- Keeps a brake's steel armature from sticking to its magnet core by leftover magnetism when the coil is switched off.
- Core face: 100 mm outside; the outer pole is a ring from 83 to 100 mm diameter. Inside it lie a potted coil groove, 61 to 83 mm, and an inner pole with open spring pockets.
- Armature: flat, 100 mm across; it moves 0.2 mm and lands on this part.
- Three spacers, 7 mm across, stand on it at 45.5 mm radius, 120° apart, with M4 screws through them.
- Every extra hundredth between core and armature costs coil current.
- Up to about 100 °C, with friction dust.
- One per brake, 3,000 a year.

A thin gap that never closes is all this needs, and it must not be magnetic. I use 0.05 mm stainless 304 strip: it adds only a quarter to the 0.2 mm working gap, and it stands the heat and the hammering better than a plastic film would. The strip must be bought annealed, because rolling it hard makes 304 magnetic.

It covers the outer pole alone. With the armature resting there, the inner pole keeps the same 0.05 mm as air, and the foil needs no cut-outs for springs. The 78 mm bore laps 2.5 mm over the potted groove, so no inner edge lies on the pole. The outside is 99 mm, half a millimetre inside the core's edge, where it cannot be caught.

Three 4.5 mm holes let the M4 screws through, and the spacers clamp the foil flat without glue. Because they stand on the foil, its thickness takes nothing from the armature's travel. One stroke of a compound die pierces and blanks it, so all edges burr the same way.

The model, in build123d:

```python
"""Brake foil."""

from math import cos, radians, sin
from build123d import *

CLEARANCE = {3: 3.4, 4: 4.5, 5: 5.5, 6: 6.6}
BRAKE_SCREW_R = 45.5
SPACER_ANGLES = (0, 120, 240)
FOIL_T, FOIL_BORE, FOIL_D = 0.05, 78, 99  # the non-magnetic foil that keeps the armature from sticking; its edge lies inside the core's


def polar(radius, angle):
    return radius * cos(radians(angle)), radius * sin(radians(angle))


def pattern(radius, angles):
    return [polar(radius, angle) for angle in angles]


bore = FOIL_BORE
outside = FOIL_D
thickness = FOIL_T

with BuildPart() as plate:
    with BuildSketch():
        Circle(outside / 2)
        Circle(bore / 2, mode=Mode.SUBTRACT)
        with Locations(*pattern(BRAKE_SCREW_R, SPACER_ANGLES)):
            Circle(CLEARANCE[4] / 2, mode=Mode.SUBTRACT)
    extrude(amount=thickness)

result = plate.part
```
